Please design the front end of a 13 kg servo motor. It bolts the motor to the machine and holds the front bearing.

Datum is the mounting face, z forward, y up.
- Machine: 130 mm square flange, pilot 110 j6 x 3.5 high, four 9 mm holes on a 145 circle at 45°. M8 heads need room behind the flange.
- Motor body: front end at z = -26, bore 115 H7, M5 threads at (57, 35.5) and its quarter turns, 3 mm dowel at (38, 51.5), 4 mm proud.
- Bearing: 62 outside, z = -14 to -30, clamped from behind by a 3 mm plate of 108.2 across its arms. The plate has M4 screws on radius 48 at 90°, 210° and 330°, and a 3 mm dowel at 270°.
- Shaft: 30 mm, with a 39 mm circlip just before the bearing. A 60 mm shaft seal may be added later.

Bearing load is 975 N radial and 430 N axial. Coolant mist, IP54. 4,000 a year.

The flange is a solid 12 mm plate beside thinner walls, so I cast it in A356 in a gravity die, where a feeder over the solid middle can fill it. Draft is 1.5° outside.

The corners behind the flange are cut back to a 63 mm radius, which leaves about 3 mm beside a 13 mm M8 head. Pockets between eight ribs in front, and more pockets behind, lighten the part, with a 4 mm web between them.

Spigot and bearing seat are turned from the same side, so they stay coaxial. The spigot is 7 mm long with an O-ring groove. The bearing's shoulder is at z = -14, and the hub ends at -29.85, so the ring stands 0.15 mm proud and the plate really clamps it. The plate's arms centre in a 108.6 mm bore.

Four M5 screws enter from the face in counterbores 5.5 mm deep. Their 5 mm heads stay below the mounting face. The 60 mm seal seat is turned now and left empty.

CAD program (FreeCAD, mm):

```python
"""Front shield."""

import FreeCAD as App
import Part
from FreeCAD import Vector
from math import acos, asin, atan2, cos, degrees, hypot, radians, sin, sqrt, tan

FRAME, FLANGE_T, FLANGE_R = 130, 12, 10
HALF = FRAME / 2
ARM = 41.5  # half the width of a flat side
BARREL_R = 63
PILOT_D, PILOT_ID, PILOT_H = 110, 104, 3.5
BOLT_CIRCLE, BOLT_HOLE = 145, 9
Z_HOUSING = -26
LEAD = 0.5  # lead-in chamfers
SPIGOT_GRIP = 0.01
TIE_AT = (57, 35.5)
TIE_BORE = 10
TIE_SINK = 5.5
TAP_DRILL, CLEAR = {3: 2.5, 4: 3.3, 5: 4.2, 8: 6.8}, {3: 3.4, 4: 4.5, 5: 5.5}
PITCH = {3: 0.5, 4: 0.7, 5: 0.8, 8: 1.25}
FRONT_FIT = 115
SPIGOT_L = 7
GLAND_DEPTH = 1.15
GLAND_W = 2.1
GLAND_AT = 3.5
DOWEL, DOWEL_IN, DOWEL_PLAY, PIN_GRIP = (3, 10), 6, 0.2, 0.02  # ISO 2338; pressed so far into one piece, and free in the other
DOWEL_OUT, DOWEL_AT = DOWEL[1] - DOWEL_IN, (38, 51.5)  # how far the motor body's dowel stands proud, and its place
DOWEL_DRILL, DOWEL_ROOM = (2.8, 1), (DOWEL[0] + DOWEL_PLAY, DOWEL_OUT + 0.5)  # the drill and how much deeper it goes than the reamer; the free hole and its depth
HUB_D, Z_HUB, Z_RIBS, Z_RECESS, RIBS, RIB_T = 74, -2, -3.5, -9, 8, 2.5
SEAL_D, Z_SEAL, SHAFT_HOLE = 60, -8.5, 32  # the seat for the optional shaft seal stays empty
Z_RELIEF, RELIEF_D, WEB_T = -11, 54, 4
FRONT_BEARING, Z_FRONT_BEARING = (30, 62, 16), -14  # 6206, clearance C3 for its k6 seat and the warm shaft
Z_RETAINER = Z_FRONT_BEARING - FRONT_BEARING[2]
Z_HUB_BACK = Z_RETAINER + 0.15  # the outer ring stands proud, so that the retainer clamps it
RETAINER_TAP = 9
RETAINER_R = 48
RETAINER_SEAT = 108.6
SHIELD_DRAFT = 1.5
SHIELD_STOCK = 1
K6 = 0.01  # grip of a bearing's seat, on the diameter


def polar(r, angle):
    return r * cos(radians(angle)), r * sin(radians(angle))


def circle_of(r, count, first=0):
    return [polar(r, first + 360 * k / count) for k in range(count)]


def four(at):
    """A place and its three quarter turns."""
    x, y = at
    return [(x, y), (-y, x), (-x, -y), (y, -x)]


def lean(depth, angle):
    return abs(depth) * tan(radians(angle))


def revolved(points, rounded=False):
    """A half section (r, z) revolved about Z. A third number is a chamfer, or a radius if rounded."""
    places = [Vector(p[0], 0, p[1]) for p in points]
    edges, ends = [], []
    for k, at in enumerate(places):
        if len(points[k]) < 3:
            edges.append(None)
            ends.append((at, at))
            continue
        size = points[k][2]
        before = (places[k - 1] - at).normalize()
        after = (places[(k + 1) % len(places)] - at).normalize()
        half = before.getAngle(after) / 2
        reach = size / tan(half) if rounded else size
        start, end = at + before * reach, at + after * reach
        if rounded:
            middle = at + (before + after).normalize() * (size / sin(half) - size)
            edges.append(Part.Arc(start, middle, end).toShape())
        else:
            edges.append(Part.makeLine(start, end))
        ends.append((start, end))
    outline = []
    for k, corner in enumerate(edges):
        if corner:
            outline.append(corner)
        outline.append(Part.makeLine(ends[k][1], ends[(k + 1) % len(ends)][0]))
    return Part.Face(Part.Wire(outline)).revolve(Vector(0, 0, 0), Vector(0, 0, 1), 360)


def ring(inner_d, outer_d, z0, z1):
    """A plain ring."""
    return revolved([(inner_d / 2, z0), (outer_d / 2, z0), (outer_d / 2, z1), (inner_d / 2, z1)])


def blind(d, depth, drill_d=None, drill_depth=None):
    """A hole from z = 0 downward that ends in the drill's point; with drill_d, a thread and its tap drill."""
    r, end = (drill_d or d) / 2, drill_depth or depth
    step = [(d / 2, -depth), (r, -depth)] if drill_d else []
    return revolved([(0, 0), (d / 2, 0), *step, (r, -end), (0, -end - r * tan(radians(20)))])


def tapped(size, depth):
    return blind(size, depth, TAP_DRILL[size], depth + 3 * PITCH[size])


def dowel_seat():
    return blind(DOWEL[0] - PIN_GRIP, DOWEL_IN, DOWEL_DRILL[0], DOWEL_IN + DOWEL_DRILL[1])


def from_behind(hole, xy, z):
    """That hole, drilled upward from the level z."""
    return hole.rotated(Vector(0, 0, 0), Vector(1, 0, 0), 180).translated(Vector(xy[0], xy[1], z))


# An outline is a list of arcs with straight lines between them, counterclockwise round the inside.
# Each arc: distance and angle of its centre, radius, first and last angle. Hollow arcs run clockwise.

def turned(arcs, angle):
    return [(d, a + angle, r, first + angle, last + angle) for d, a, r, first, last in arcs]


def flipped(arcs, pitch):
    """The other end of a sector that starts at 0 degrees and is pitch wide."""
    return [(d, pitch - a, r, pitch - last, pitch - first) for d, a, r, first, last in reversed(arcs)]


def outline_wire(outline, z, inset=0):
    """The outline at the level z, drawn in by inset."""
    arcs, ends = [], []
    for distance, angle, radius, first, last in outline:
        x, y = polar(distance, angle)
        centre = Vector(x, y, z)
        radius += inset if first > last else -inset
        arcs.append(Part.makeCircle(radius, centre, Vector(0, 0, 1), min(first, last), max(first, last)))
        ends.append([centre + Vector(*polar(radius, a), 0) for a in (first, last)])
    edges = []
    for k, arc in enumerate(arcs):
        edges.append(arc)
        start, end = ends[k][1], ends[(k + 1) % len(ends)][0]
        if start.distanceToPoint(end) > 1e-6:
            edges.append(Part.makeLine(start, end))
    return Part.Wire(edges)


def flange_outline():
    """A square with rounded corners."""
    at = HALF - FLANGE_R
    corner = [(hypot(at, at), 45, FLANGE_R, 0, 90)]
    return [arc for k in range(4) for arc in turned(corner, 90 * k)]


def barrel_outline():
    """Four flat sides, with the round barrel showing in the recessed corners."""
    x, y = HALF - 1, ARM - 1
    a = degrees(asin((ARM + 3) / (BARREL_R + 3)))
    side = [(hypot(x, y), degrees(atan2(y, x)), 1, 0, 90), (BARREL_R + 3, a, 3, 270, 180 + a)]
    quarter = [*side, (0, 0, BARREL_R, a, 90 - a), *flipped(side, 90)]
    return [arc for k in range(4) for arc in turned(quarter, 90 * k)]


def rib_side(inner_r, outer_r, rib, corner, boss_at=0, boss_r=0):
    """The arcs of a pocket along a rib at 0 degrees, from the inside out, round the boss if there is one."""
    inner, outer, y = inner_r + corner, outer_r - corner, rib / 2 + corner
    a = degrees(asin(y / inner))
    root = (inner, a, corner, 180 + a, 270)
    if not boss_r:
        a = degrees(asin(y / outer))
        return [root, (outer, a, corner, 270, 360 + a)]
    reach = boss_r + corner
    x = boss_at - sqrt(reach ** 2 - y ** 2)
    near = degrees(asin(y / reach))
    a = degrees(acos((outer ** 2 + boss_at ** 2 - reach ** 2) / (2 * outer * boss_at)))
    far_x, far_y = polar(outer, a)
    far = degrees(atan2(far_y, far_x - boss_at))
    return [
        root,
        (hypot(x, y), degrees(atan2(y, x)), corner, 270, 360 - near),
        (boss_at, 0, boss_r, 180 - near, far),
        (outer, a, corner, 180 + far, 360 + a),
    ]


def pockets(inner_r, outer_r, count, rib, corner, arms=(), boss_at=0, boss_r=0):
    """The sectors between radial ribs; the ribs at the angles in arms carry a boss."""
    pitch = 360 / count
    plain = rib_side(inner_r, outer_r, rib, corner)
    bossed = rib_side(inner_r, outer_r, rib, corner, boss_at, boss_r) if arms else plain
    sectors = []
    for k in range(count):
        angle = 90 + k * pitch
        one = bossed if angle % 360 in arms else plain
        other = bossed if (angle + pitch) % 360 in arms else plain
        sector = [
            *one,
            (0, 0, outer_r, one[-1][1], pitch - other[-1][1]),
            *flipped(other, pitch),
            (0, 0, inner_r, pitch - other[0][1], one[0][1]),
        ]
        sectors.append(turned(sector, angle))
    return sectors


def drafted(outline, level, depth, angle, end_r=0):
    """A prism that narrows as it leaves that level, up or down by depth, with a radius round its far end."""
    end = level + depth
    prism = Part.makeLoft([outline_wire(outline, level), outline_wire(outline, end, lean(depth, angle))], True, True)
    if end_r:
        prism = prism.makeFillet(end_r, [e for e in prism.Edges if all(abs(v.Z - end) < 1e-4 for v in e.Vertexes)])
    return prism


MOUNT_HOLES = circle_of(BOLT_CIRCLE / 2, 4, 45)
RETAINER_ARMS = (90, 210, 330, 270)  # three screws and a dowel
*RETAINER_SCREWS, RETAINER_DOWEL = [polar(RETAINER_R, a) for a in RETAINER_ARMS]
Z_SPIGOT = Z_HOUSING - SPIGOT_L
SHIELD_FACE = [(95, 0), (PILOT_D / 2, 0), (PILOT_D / 2, PILOT_H, LEAD), (PILOT_ID / 2 - 2, PILOT_H)]
SHIELD_SEAL_SEAT = [(SEAL_D / 2 + 1.5, Z_HUB + 0.5), (SEAL_D / 2, Z_HUB - 1), (SEAL_D / 2, Z_SEAL), (SHAFT_HOLE / 2, Z_SEAL, 1), (SHAFT_HOLE / 2, Z_RELIEF - 1)]
SHIELD_JOINT = [(80, Z_HOUSING), ((FRONT_FIT + SPIGOT_GRIP) / 2, Z_HOUSING), ((FRONT_FIT + SPIGOT_GRIP) / 2, Z_SPIGOT, LEAD), (FRONT_FIT / 2 - 6, Z_SPIGOT)]
SHIELD_SEAT_R = (FRONT_BEARING[1] - K6) / 2
SHIELD_BEARING_SEAT = [(RETAINER_SEAT / 2 + 2 * LEAD, Z_SPIGOT - LEAD), (RETAINER_SEAT / 2, Z_SPIGOT + LEAD), (RETAINER_SEAT / 2, Z_HUB_BACK), (SHIELD_SEAT_R, Z_HUB_BACK, LEAD),
                       (SHIELD_SEAT_R, Z_FRONT_BEARING), (RELIEF_D / 2 - 1, Z_FRONT_BEARING)]


def behind(path, z):
    """What a cut along that path takes away, up to the level z."""
    return revolved([*path, (path[-1][0], z), (path[0][0], z)])


def shield_casting():
    """The front shield as it leaves the gravity die, which parts at the back of the flange."""
    stock = SHIELD_STOCK
    back, hub_back, spigot_end = Z_HOUSING - stock, Z_HUB_BACK - stock, Z_SPIGOT - stock
    wall_r = RETAINER_SEAT / 2 - stock - 0.5
    p = drafted(flange_outline(), -FLANGE_T, FLANGE_T + stock, SHIELD_DRAFT)
    p = p.fuse(drafted(barrel_outline(), -FLANGE_T, back + FLANGE_T, SHIELD_DRAFT))
    pilot_r, spigot_r, top = PILOT_D / 2 + stock, FRONT_FIT / 2 + stock, PILOT_H + stock
    p = p.fuse(revolved([(0, top), (pilot_r, top), (pilot_r + 0.2, stock), (spigot_r + 0.3, back), (spigot_r, spigot_end), (0, spigot_end)]))
    p = p.removeSplitter()
    # front: the recess, its hub and eight ribs
    recess_r = PILOT_ID / 2 - lean(top - Z_RIBS, 4)
    p = p.cut(revolved([(0, top), (PILOT_ID / 2, top), (recess_r, Z_RIBS, 0.8), (HUB_D / 2, Z_RIBS, 0.5), (HUB_D / 2 - 0.15, Z_HUB, 0.7), (0, Z_HUB)], True))
    for sector in pockets(HUB_D / 2 + 0.5, recess_r - 0.8, RIBS, RIB_T, 2):
        p = p.cut(drafted(sector, Z_RIBS, Z_RECESS - Z_RIBS, 4.5, 1.2))
    # back: six pockets round the bearing hub
    p = p.cut(revolved([(0, spigot_end), (wall_r + 0.5, spigot_end), (wall_r + 0.15, hub_back), (0, hub_back)]))
    for sector in pockets(FRONT_BEARING[1] / 2 + 4.5, wall_r, 6, 3, 2.5, RETAINER_ARMS, RETAINER_R + 2, 6.5):
        p = p.cut(drafted(sector, hub_back, Z_RECESS - WEB_T - hub_back, 2.5, 1.5))
    # the cored bearing seat and mounting holes; the middle stays solid under the feeder
    seat_r, shoulder = FRONT_BEARING[1] / 2 - stock, Z_FRONT_BEARING - stock
    p = p.cut(revolved([(0, Z_RELIEF), (RELIEF_D / 2 - 0.2, Z_RELIEF, 1.5), (RELIEF_D / 2, shoulder), (seat_r - 0.55, shoulder, 1.5), (seat_r, hub_back), (0, hub_back)], True))
    for x, y in MOUNT_HOLES:
        p = p.cut(Part.makeCone(BOLT_HOLE / 2 - stock - 0.5, BOLT_HOLE / 2 - stock, FLANGE_T + stock, Vector(x, y, -FLANGE_T)))
    return p.removeSplitter()


p = shield_casting()
for path, z in ((SHIELD_FACE, 10), (SHIELD_JOINT, -40), (SHIELD_BEARING_SEAT, -40)):
    p = p.cut(behind(path, z))
p = p.cut(revolved([(0, SHIELD_SEAL_SEAT[0][1]), *SHIELD_SEAL_SEAT, (0, SHIELD_SEAL_SEAT[-1][1])]))
p = p.cut(ring(FRONT_FIT - 2 * GLAND_DEPTH, FRONT_FIT + 2, Z_HOUSING - GLAND_AT - GLAND_W / 2, Z_HOUSING - GLAND_AT + GLAND_W / 2))
for x, y in MOUNT_HOLES:
    p = p.cut(Part.makeCylinder(BOLT_HOLE / 2, FLANGE_T, Vector(x, y, -FLANGE_T)))
for x, y in four(TIE_AT):
    p = p.cut(Part.makeCylinder(CLEAR[5] / 2, -Z_HOUSING, Vector(x, y, Z_HOUSING)))
    p = p.cut(Part.makeCylinder(TIE_BORE / 2, TIE_SINK, Vector(x, y, -TIE_SINK)))
for xy in RETAINER_SCREWS:
    p = p.cut(from_behind(tapped(4, RETAINER_TAP), xy, Z_HUB_BACK))
for xy, z, hole in ((RETAINER_DOWEL, Z_HUB_BACK, dowel_seat()), (DOWEL_AT, Z_HOUSING, blind(*DOWEL_ROOM))):
    p = p.cut(from_behind(hole, xy, z))

result = p.removeSplitter()
Part.show(result)
```
